This wall closes the front of a small robot's sheet steel hull and lets the battery out.

- Datum: the hull floor's upper face, on the centre line.
- The hull is 345 mm wide inside, with 3 mm inner bend radii at the floor and at the rims. Its top is 234.5 mm up, where rims 2.5 mm thick from both sides reach in to 139 mm from the centre.
- A battery 220 wide and 170 high slides straight out, its underside 20.5 mm up.
- A cover 346 × 226 mm, centred 112.5 mm up, is held by six M6 screws at 158 mm to each side and at 0 and ±95 mm in height. It seals on foam round the opening.
- The deck's seal lies on top, 6 to 34 mm behind the front face.
- Load: the cover, about 1 kg, and the seals' pressure.
- Rain and washing; 40 needed yearly.

The wall is a frame round a large opening, with a seat for the deck's seal. It is laser-cut from 2.5 mm S355, which welds straight to the steel hull, and has one bend.

- **Rim.** The top is turned back 36 mm, which covers the seal's 34 mm and stiffens the edge over the opening. It is 277 mm wide, so it fits between the side rims with 0.5 mm at each end.
- **Corners.** The lower corners are cut off by 3.5 mm to clear the hull's bends. Beside the rim the wall stays flat and ends 231.5 mm up, 0.5 mm under the hull's side rims, a gap that the weld closes. If it ended just below the bend, 228.5 mm up, it would leave a slot 3.5 mm high and 34 mm long in each corner, above the cover and too wide to weld well in 2.5 mm sheet. The outer corners of these two edges are cut off by 3 mm, again for the hull's bends. A relief slit 1.5 mm wide beside the rim's bend, down to 228.5 mm, lets the rim fold while the edge stays flat; it is welded shut with the seam.
- **Window.** 280 × 186 mm with 10 mm corners. Its sill is 19.5 mm up, 1 mm under the battery, so the battery slides out without being lifted. It leaves 30 mm free on each side.
- **Screws.** 2.5 mm of sheet holds too little M6 thread, so six 9 mm holes take closed-end rivet nuts, which also keep water out.

It is powder coated after welding.

CAD program (build123d, mm):

```python
"""Front wall. x = 0 is the centre line, z = 0 lies 110.5 below the hull floor's upper face, and the wall's front face is at y = 350."""

import math
from build123d import *

SIDES = (-1, 1)
RIVET_HOLE = 9
HULL_W = 350
HULL_T, HULL_R = 2.5, 3
HULL_BOTTOM = 108
HULL_TOP = 345
HULL_FRONT = 350
LIP = 36  # the rim that carries the deck
WALL_NECK, WALL_NIP = HULL_W / 2 - LIP - 0.5, HULL_R + 0.5  # the wall clears the hull's side rims and bends
RIM_GAP, SLIT = 0.5, 1.5  # weld gap under the hull's side rims, and relief beside the wall's bend
HULL_IN = HULL_W / 2 - HULL_T
FLOOR_Z = HULL_BOTTOM + HULL_T
HATCH_Z = 223
HATCH_WINDOW = (280, 186)
HATCH_SCREWS = [(s * 158, 95 * k) for s in SIDES for k in (-1, 0, 1)]


def folded(corners, t, r):
    """Section of a bent strip: corners lie on one face, the metal is to their left, and every bend has the inner radius r."""
    points = [Vector(*c) for c in corners]
    ways = [(b - a).normalized() for a, b in zip(points, points[1:])]
    lefts = [Vector(-w.Y, w.X) for w in ways]
    with BuildSketch() as section:
        with BuildLine():
            for depth in (0, t):
                here = points[0] + lefts[0] * depth
                for k in range(1, len(ways)):
                    turn = math.atan2(ways[k - 1].cross(ways[k]).Z, ways[k - 1].dot(ways[k]))
                    back = (r + t if turn > 0 else r) * math.tan(abs(turn) / 2)
                    start, end = points[k] - ways[k - 1] * back + lefts[k - 1] * depth, points[k] + ways[k] * back + lefts[k] * depth
                    Line(here, start)
                    TangentArc(start, end, tangent=ways[k - 1])
                    here = end
                Line(here, points[-1] + lefts[-1] * depth)
            for k in (0, -1):
                Line(points[k], points[k] + lefts[k] * t)
        make_face()
    return section.sketch


FRONT_FACE = Plane((0, HULL_FRONT, HATCH_Z), x_dir=(-1, 0, 0), z_dir=(0, 1, 0))

shoulder = HULL_TOP - HULL_T - WALL_NIP  # just below the bend
ear_top = HULL_TOP - HULL_T - RIM_GAP
with BuildPart() as wall:
    with BuildSketch(Plane.YZ):
        add(folded([(HULL_FRONT, FLOOR_Z), (HULL_FRONT, HULL_TOP), (HULL_FRONT - LIP, HULL_TOP)], HULL_T, HULL_R))
    extrude(amount=HULL_IN, both=True)
    with BuildSketch(Plane.XZ):
        Polygon((WALL_NECK, shoulder), (HULL_IN, shoulder), (HULL_IN, HULL_TOP), (WALL_NECK, HULL_TOP), align=None)
        Polygon((HULL_IN - WALL_NIP, FLOOR_Z), (HULL_IN, FLOOR_Z), (HULL_IN, FLOOR_Z + WALL_NIP), align=None)
        mirror(about=Plane.YZ)
    extrude(amount=-HULL_FRONT, mode=Mode.SUBTRACT)
    with BuildSketch(Plane.XZ.offset(-HULL_FRONT)):  # flat ears close the corners under the hull's side rims
        Polygon((WALL_NECK + SLIT, shoulder), (HULL_IN, shoulder), (HULL_IN - (ear_top - shoulder), ear_top), (WALL_NECK + SLIT, ear_top), align=None)
        mirror(about=Plane.YZ)
    extrude(amount=HULL_T)
    with BuildSketch(FRONT_FACE):
        RectangleRounded(*HATCH_WINDOW, 10)
        with Locations(*HATCH_SCREWS):
            Circle(RIVET_HOLE / 2)
    extrude(amount=-HULL_T, mode=Mode.SUBTRACT)

result = wall.part
```
